A bait boat has a lamp on the nose of each hull. This part closes the nose over the lamp and shades the clear lens in front of it.

Datum: the flat deck seat, on the centreline, 0.4 mm aft of the tip of the recess.
- The recess has a nose of R17.4 and widens in smooth arcs to 64.8 mm at its after end, 131.4 mm aft.
- The hatch behind has a round back of R47.5, its axis 27 mm below the seat. The backs must run on.
- The lens wraps round the nose. Its top edge is 15 mm above the seat at the tip and 9 mm at 42 mm aft; its ends slope to 44.6 mm aft at the seat.
- The deck is 2.8 mm thick, with 3.4 mm holes on the centreline at 50 and 114 mm aft.
- The lamp's board stands upright across the centreline 20 mm aft, 24 mm wide and 13 mm high from the seat.
- Rain, sun and knocks in a bag.
- 8,000 a year.

The outline is the recess less a 0.4 mm seam all round. The back takes the hatch's 47.5 mm radius and drops 2 mm towards the bow, so the two meet level and the nose looks lower.

At 8,000 a year I mould it as an open shell, in a UV-stabilised ABS coloured with carbon black, because plain ABS turns brittle in the sun. The sides are 2 mm thick, the roof 2.8 mm, and the outline narrows upwards so that it draws off its core. The front is cut away to the lens's side view with 0.1 mm to spare, which leaves the roof standing over the lens as a brow. Its outer edges are rounded by 1.2 mm.

No fastener should show or leak from above, so two 6 mm bosses stand over the deck's holes. A 2.9 x 9.5 tapping screw from below passes the 2.8 mm deck and bites 6.7 mm. The pilot holes are blind and leave over 3 mm of plastic above them. The foot is bedded in sealant.

The part in CadQuery (millimetres):

```python
"""Hood, in UV-stabilised ABS with carbon black. Y runs aft and Z up; the brief's datum lies at X = 0, Y = 42, Z = 233."""

import math
import cadquery as cq

HEIGHT = 270
DECK_Z = 233
SHOULDER_Y = 173  # the hood's after end
WALL = 2.8
POD_R, POD_Z = 47.5, 206
PILOT = 2.3
BOSS = 6.5
HOOD_TIP_Y, HOOD_NOSE_R, HOOD_HALF, HOOD_DROP, HOOD_WALL = 42, 17, 32, 2, 2
LENS_TAIL_Y, LENS_TOP_Z, LENS_TAIL_Z = 84, 248, 242
HOOD_SCREW_YS = (92, 156)


def tan(degrees):
    return math.tan(math.radians(degrees))


def pin(x, y, d, z0, z1, taper=0.6):
    """A boss or a core pin that has its diameter at z0 and narrows toward z1, or widens if the taper is negative."""
    height = z1 - z0
    return cq.Workplane(obj=cq.Solid.makeCone(d / 2, d / 2 - height * tan(taper), height, cq.Vector(x, y, z0), cq.Vector(0, 0, 1)))


def profile(points, x0, x1):
    """A side view (y, z), drawn across the boat."""
    return cq.Workplane("YZ").workplane(offset=x0).polyline(points).close().extrude(x1 - x0)


def hood_plan(grow, z):
    """The outline of a hood, about its own centreline."""
    tip, half, nose = HOOD_TIP_Y - grow, HOOD_HALF + grow, HOOD_NOSE_R + grow
    end = SHOULDER_Y + grow
    c, s = math.cos(math.radians(15)), math.sin(math.radians(15))
    x, y = nose * c, tip + nose - nose * s
    front = cq.Edge.makeThreePointArc(cq.Vector(-x, y, z), cq.Vector(0, tip, z), cq.Vector(x, y, z))
    right = cq.Edge.makeTangentArc(cq.Vector(x, y, z), cq.Vector(s, c, 0), cq.Vector(half, end, z))
    back = cq.Edge.makeLine(cq.Vector(half, end, z), cq.Vector(-half, end, z))
    left = cq.Edge.makeTangentArc(cq.Vector(-x, y, z), cq.Vector(-s, c, 0), cq.Vector(-half, end, z))
    return cq.Wire.assembleEdges([front, right, back, left])


def hood_prism(grow0, z0, grow1, z1):
    return cq.Workplane(obj=cq.Solid.makeLoft([hood_plan(grow0, z0), hood_plan(grow1, z1)], True))


def hood_back(skin):
    """What lies under a hood's back: the hatch's round, dropping a little toward the bow."""
    radius = POD_R - skin
    y0, y1 = HOOD_TIP_Y - 2, SHOULDER_Y + 1
    # the back is an arc that runs level at its after end
    sweep = ((y1 - y0) ** 2 + HOOD_DROP ** 2) / (2 * HOOD_DROP)
    half_angle = math.atan2(HOOD_DROP, y1 - y0)
    middle = (y1 - sweep * math.sin(half_angle), radius - sweep * (1 - math.cos(half_angle)))
    return (
        cq.Workplane(cq.Plane(origin=(0, 0, POD_Z), xDir=(0, 1, 0), normal=(-1, 0, 0)))
        .moveTo(y1, radius)
        .threePointArc(middle, (y0, radius - HOOD_DROP))
        .lineTo(y0, 0)
        .lineTo(y1, 0)
        .close()
        .revolve(360, (0, 0, 0), (1, 0, 0))
    )


def lens_wedge(grow=0):
    """The side view of a bow lens, which narrows to its tail."""
    slope = (LENS_TOP_Z - LENS_TAIL_Z) / (LENS_TAIL_Y - HOOD_TIP_Y)
    return profile([(HOOD_TIP_Y - 10, DECK_Z - 5), (LENS_TAIL_Y + 4 + grow, DECK_Z - 5), (LENS_TAIL_Y + grow, LENS_TAIL_Z + grow),
                    (HOOD_TIP_Y - 10, LENS_TOP_Z + 10 * slope + grow)], -HOOD_HALF - 5, HOOD_HALF + 5)


def make_hood():
    hood = hood_prism(0, DECK_Z, -0.6, DECK_Z + 25).intersect(hood_back(0))
    brow = hood.edges().filter(lambda e: e.BoundingBox().zmin > DECK_Z + 1 and e.Center().y < SHOULDER_Y - 5)
    hood = brow.fillet(1.2)

    hollow = hood_prism(-HOOD_WALL, DECK_Z - 1, -HOOD_WALL - 0.6, DECK_Z + 24).intersect(hood_back(WALL))
    for y in HOOD_SCREW_YS:
        hollow = hollow.cut(pin(0, y, BOSS - 0.5, DECK_Z, HEIGHT, -0.6))

    hood = hood.cut(hollow).cut(lens_wedge(0.1))
    for y in HOOD_SCREW_YS:
        hood = hood.cut(pin(0, y, PILOT + 0.1, DECK_Z, DECK_Z + 16, 0.5))
    return hood


result = make_hood()
```
